Washable panel filters slide out of a mist collector's cabinet, and a gloved, oily hand needs something to pull. The part goes on the middle of the filter's front frame, a flat aluminium face 594 mm long, 46 mm high and 1 mm thick. Another filter lies directly above or below, so nothing may pass the face's upper or lower edge. The closed door is 50 mm in front of the face. Sliding takes about 20 N; allow 100 N for a filter that sticks. It is washed with the filter every month. 480 a year.

Four fingers in a glove need a wide opening, so the pull is a bridge with 90 mm between its legs and 20 mm of depth behind the grip. It stands 22.5 mm off the frame, less than half the way to the door.

It is aluminium like the frame, in 5052, so there is no second metal to corrode against it, and it can be spot-welded through its two 20 mm feet. A 25 mm wide strip stays well inside the 46 mm face.

Thickness is 2.5 mm. Taken as a simple beam, 100 x 90 / 4 = 2,250 N·mm on 25 x 2.5² / 6 = 26 mm³ gives 86 MPa, about half of yield. The strip is laser cut and folded four times, then tumbled so that its edges do not cut gloves.

CAD program (CadQuery, mm):

```python
"""Filter pull."""

import cadquery as cq

PULL_SPAN, PULL_FOOT, PULL_H, PULL_W, PULL_T = 90, 20, 20, 25, 2.5

span = PULL_SPAN
foot = PULL_FOOT
rise = PULL_H
t = PULL_T
length = PULL_W

y = span / 2

# Inside radii are one thickness.
result = (
    cq.Workplane("YZ")
    .moveTo(-y - foot, 0)
    .lineTo(-y - 2 * t, 0)
    .tangentArcPoint((2 * t, 2 * t))
    .lineTo(-y, rise - t)
    .tangentArcPoint((t, t))
    .lineTo(y - t, rise)
    .tangentArcPoint((t, -t))
    .lineTo(y, 2 * t)
    .tangentArcPoint((2 * t, -2 * t))
    .lineTo(y + foot, 0)
    .lineTo(y + foot, t)
    .lineTo(y + 2 * t, t)
    .tangentArcPoint((-t, t))
    .lineTo(y + t, rise - t)
    .tangentArcPoint((-2 * t, 2 * t))
    .lineTo(-y + t, rise + t)
    .tangentArcPoint((-2 * t, -2 * t))
    .lineTo(-y - t, 2 * t)
    .tangentArcPoint((-t, -t))
    .lineTo(-y - foot, t)
    .close()
    .extrude(length / 2, both=True)
)
```
